Three plunger switches in the cable boxes of a mine transformer trip the supply: one behind each lid and one at the stop button. Each needs a seat on a flameproof steel wall 12 mm thick, which must not be drilled. One seat has to suit both arrangements. At 300 transformers that is 900 a year.

The switch is 31 mm wide and 30 mm deep. Two M4 × 40 screws, 20 mm apart, go through it on spring washers 0.9 mm thick.

- **Lids:** the seat lies flat on the wall. The screws are 19 mm behind the lid's joint face, which the seat may not pass.
- **Stop button:** the seat stands out from the wall like a shelf, and the screws are 33 mm from the wall.

The plungers push with about 10 N. The switch must not shift, as its plunger works within a few millimetres. Air in the box can be damp.

A small block gives the screws their thread, so the wall behind stays whole. I saw it from 40 × 15 mm mild steel flat bar, 45 mm long, and weld it in.

Thickness follows from the screws. They reach 40 − 30 − 0.9 = 9.1 mm into the block, and so hold on more than two diameters. Their holes are blind, drilled 12 mm deep and tapped for 10 mm. The point of the 3.3 mm drill runs 1 mm deeper, and in 15 mm bar it stops 2 mm short of the steel behind. In 12 mm bar it would run 1 mm into the flameproof wall.

The two M4 holes lie 12 mm from one end and 33 mm from the other. The long end makes the shelf at the stop button: welded by its edge, it puts the screws 33 mm from the wall. Behind a lid the short end points forward and stops 7 mm short of the joint face.

At 40 mm wide, the block shows 4.5 mm on each side of the switch. A push of 10 N is nothing for it.

The threads are cut after welding, in a jig that locates on the lid's joint face or on the stop button's bush. The weld's distortion then doesn't move the switch.

CAD program (CadQuery, mm):

```python
"""Switch pad."""

import cadquery as cq

SWITCH_ABOVE = 12
SWITCH_HOLES = 20
PAD_L = 45
PAD_W = 40
PAD_T = 15
PAD_DRILL = 12  # blind, tapped M4 for 10; the drill's point stops 2 short of the flameproof wall


def centred(count, pitch):
    return [(k - (count - 1) / 2) * pitch for k in range(count)]


PAD_HOLES = [(x, PAD_L / 2 - SWITCH_ABOVE) for x in centred(2, SWITCH_HOLES)]
d = 4

result = (
    cq.Workplane("XY")
    .rect(PAD_W, PAD_L)
    .extrude(PAD_T)
    .faces(">Z")
    .workplane(origin=(0, 0, PAD_T))
    .pushPoints(PAD_HOLES)
    .hole(d, PAD_DRILL)
)
```
